Needed: 1,200 bodies a year for the wrist-side oil valves of a robot tool changer, each flush with the docking face and changeable from the front. Measured back from that face, the block has a seat at 9.5 mm in a 42 mm pocket, with an O-ring groove 32.4 mm across, an M27 x 1.5 thread and a floor at 26.7 mm; inside, a sprung poppet has an 8.95 mm head with an O-ring at 1.1 to 2.4 mm and a 45° shoulder growing from 10 to 11 mm diameter at 3 to 3.5 mm, and its guide is a disc 21 mm across and 3 mm thick, pressed in from behind. A tool's sleeve lands on the face up to 0.5 mm off centre and seals on a rubber crest whose inner diameter is 10.4 mm, and the oil reaches 100 bar.

The front is a flat face with a 9 mm hole, so little oil can collect on it. Even 0.5 mm off centre, the sleeve's crest stays 0.2 mm outside the hole.

The hole is straight for 2.5 mm, which covers the poppet's O-ring. A 45° cone follows. It stops the poppet's shoulder with the faces flush, and leads the O-ring back in each time the valve shuts. Behind it a 19.6 mm chamber gives the oil room, and a step to 21 mm locates the guide.

The body is turned from stainless 303, with a hexagon 30 mm across flats milled on the front for a socket. A 36 mm flange seats outside the O-ring groove and sets the face height.

Oil under the flange can push the body out with 824 mm² x 10 N/mm² = 8.2 kN. On its way to the thread this load crosses the thread relief, 24.8 mm outside and 19.6 mm inside: 181 mm², or at most 45.5 MPa.

CAD program (CadQuery, mm):

```python
"""Nipple body."""

import math

import cadquery as cq

SCALLOP_DEPTH = 9.5
CARTRIDGE_AF, CARTRIDGE_HEX_D, CARTRIDGE_HEX_H, CARTRIDGE_D = 30, 33, 7, 36
VALVE_D = 9
CARTRIDGE_TAP_D = 27
CARTRIDGE_L, THREAD_END = 26.5, -22
RELIEF_D, RELIEF_TOP, RELIEF_WIDTH = 24.8, -SCALLOP_DEPTH, 3
CHAMBER_D = 19.6
THROAT_D = 14
SPIDER_D, SPIDER_DEPTH = 21, 3
SPIDER_Z = SPIDER_DEPTH - CARTRIDGE_L
VALVE_LAND = 2.5


def turned(profile):
    """A solid of revolution about z, from (diameter, z) corners."""
    points = [(d / 2, z) for d, z in profile]
    return cq.Workplane("XZ").polyline(points).close().revolve(360, (0, 0), (0, 1))


def bar(outline):
    """An outline from top to bottom, closed along the axis."""
    return turned([(0, outline[0][1]), *outline, (0, outline[-1][1])])


CARTRIDGE_OUTLINE = [
    (CARTRIDGE_HEX_D, 0),
    (CARTRIDGE_HEX_D, -CARTRIDGE_HEX_H),
    (CARTRIDGE_D, -CARTRIDGE_HEX_H),
    (CARTRIDGE_D, RELIEF_TOP),
    (RELIEF_D, RELIEF_TOP),
    (RELIEF_D, RELIEF_TOP - RELIEF_WIDTH),
    (CARTRIDGE_TAP_D, RELIEF_TOP - RELIEF_WIDTH),
    (CARTRIDGE_TAP_D, THREAD_END + 1),
    (RELIEF_D, THREAD_END),
    (RELIEF_D, -CARTRIDGE_L),
]
PLUG_BORE = [
    (VALVE_D, 0),
    (VALVE_D, -VALVE_LAND),
    (THROAT_D, -VALVE_LAND - (THROAT_D - VALVE_D) / 2),
    (THROAT_D, -CARTRIDGE_HEX_H),
    (CHAMBER_D, -CARTRIDGE_HEX_H),
    (CHAMBER_D, SPIDER_Z),
    (SPIDER_D, SPIDER_Z),
    (SPIDER_D, -CARTRIDGE_L),
]

# everything outside the hexagon, over the height of the head
hex_cutter = (
    cq.Workplane("XY")
    .circle(CARTRIDGE_D / 2)
    .polygon(6, CARTRIDGE_AF / math.cos(math.pi / 6))
    .extrude(-CARTRIDGE_HEX_H)
)

result = bar(CARTRIDGE_OUTLINE).cut(hex_cutter).cut(bar(PLUG_BORE))
```
